Please design the moving bracket of a robot joint. It straddles a servo and carries the next link.

It screws to two round horns, 20 mm across, whose outer faces are 52.2 mm apart on the output axis. Each has four M2.5 threads on a 14 mm circle, one pointing at the link. A 7 mm spacer and a screw head stand out of the middle; they are fitted after the bracket, through its arms. Only one horn drives; assume that it passes the whole 7.4 N m.

The servo's body is 20 mm wide, centred on the axis, and reaches 30 mm beyond it on the side away from the link. From the straight position the bracket swings 133.8 degrees one way, where a loose 1.3 mm lead must pass between it and the body, and 136.2 degrees the other. It may be no wider than the body.

The link needs eight M2.5 clearance holes at 10 mm pitch, two rows of four, round a 6 mm hole, as near the axis as the swing allows. Outdoor use; 3,000 a year.

The swing decides the reach. With the web's inside 25.5 mm from the axis, its corner passes the body's side, 10 mm out, at 25.5 sin 43.8° - 10 cos 43.8° = 10.4 mm. At 24.5 mm it would hit. On the lead's side 1.5 mm remain, enough for the lead.

The bracket is a U of 4 mm 5052-H32 sheet, cut and bent with an inside radius of 4 mm. It is anodised for outdoor use. If the driven arm takes the whole torque across its weakest row of holes, it bends at 7,400 x 10 / 1,470 = 50 MPa, which the sheet bears.

The web sets the thickness. Between the driven arm and the link's screws the same torque twists it. A 1.9 mm sheet would do for the arm, but its web would carry 7,400 / (0.313 x 20 x 1.9²) = 327 MPa of shear, where 0.313 is the torsion factor of so flat a section, and the sheet yields at about 110. At 4 mm the factor is 0.291, which gives 7,400 / (0.291 x 20 x 4²) = 79 MPa. The servo's designer is asked for horn screws 7 mm long, which leaves 3 mm of each for the horn.

The arms are 52.4 mm apart inside, 0.2 mm more than the horns, so the bracket slides on and the screws draw it shut. The driven arm's holes are 2.6 mm, close on the screws. The other arm's are 2.9 mm, which takes up the scatter of the bends.

An 8 mm bore in each arm clears spacer and screw head, and the arm ends are rounded to R10. Each arm also has two spare holes toward the web.

CAD program (build123d, mm):

```python
"""Long bracket."""

import math
from build123d import *

CASE_L = 40
SHEET = 4  # thickness; the drive torque twists the web
BEND_R = SHEET
BRACKET_W = 20
BOLT_CIRCLE = 14
WEB_BORE, CHEEK_BORE = 6, 8
WEB_HOLE = 2.7
ARM_HOLE = 2.9
DRIVE_ARM_HOLE = 2.6  # close on the screws that carry the torque
FORK_PLAY = 0.2  # the bracket is bent so much wider than the horns; its screws draw it shut
WEB_GRID = 10
LONG_WEB = 25.5  # axis to the inside of the moving web
LONG_SPAN = 52.2  # over both horns
IDLER_FACE = -5.6  # the horns' outer faces
DRIVE_FACE = IDLER_FACE + LONG_SPAN
UP = (Align.CENTER, Align.CENTER, Align.MIN)


def polar(radius, degrees, x=0):
    return (x + radius * math.cos(math.radians(degrees)), radius * math.sin(math.radians(degrees)))


HORN_SCREWS = [polar(BOLT_CIRCLE / 2, a) for a in range(0, 360, 90)]
RING_HOLES = [polar(BOLT_CIRCLE / 2, a) for a in range(0, 360, 45)]
GRID_HOLES = [(i * WEB_GRID, j * WEB_GRID) for i in (-1.5, -0.5, 0.5, 1.5) for j in (-0.5, 0.5)]
SPARE_HOLES = [RING_HOLES[3], RING_HOLES[5]]  # in each arm, toward the web


def u_section(web, tip, low, high):
    """A U in the XZ plane: its arms' inner faces at z = low and high, from x = tip to the web's inner face."""
    way = math.copysign(1, web - tip)
    with BuildSketch() as sketch:
        for grow, mode in ((SHEET, Mode.ADD), (0, Mode.SUBTRACT)):
            with Locations((tip, (low + high) / 2)):
                RectangleRounded(2 * (abs(web - tip) + grow), high - low + 2 * grow, BEND_R + grow, mode=mode)
        with Locations((tip - way * CASE_L, (low + high) / 2)):
            Rectangle(2 * CASE_L, 2 * LONG_SPAN, mode=Mode.SUBTRACT)
    return sketch.face()


idler_arm = IDLER_FACE - FORK_PLAY
with BuildPart() as bracket:
    with BuildSketch(Plane.XZ):
        add(u_section(-LONG_WEB, 0, idler_arm, DRIVE_FACE))
    extrude(amount=BRACKET_W / 2, both=True)
    for z, screw_hole in ((idler_arm - SHEET, ARM_HOLE), (DRIVE_FACE, DRIVE_ARM_HOLE)):
        with Locations((0, 0, z)):
            Cylinder(BRACKET_W / 2, SHEET, align=UP)
            with Locations(*HORN_SCREWS):
                Cylinder(screw_hole / 2, SHEET, align=UP, mode=Mode.SUBTRACT)
    Hole(CHEEK_BORE / 2)
    with Locations(*SPARE_HOLES):
        Hole(ARM_HOLE / 2)
    with BuildSketch(Plane((-LONG_WEB, 0, (idler_arm + DRIVE_FACE) / 2), (0, 0, 1), (-1, 0, 0))):
        Circle(WEB_BORE / 2)
        with Locations(*GRID_HOLES):
            Circle(WEB_HOLE / 2)
    extrude(amount=SHEET, mode=Mode.SUBTRACT)

result = bracket.part
```
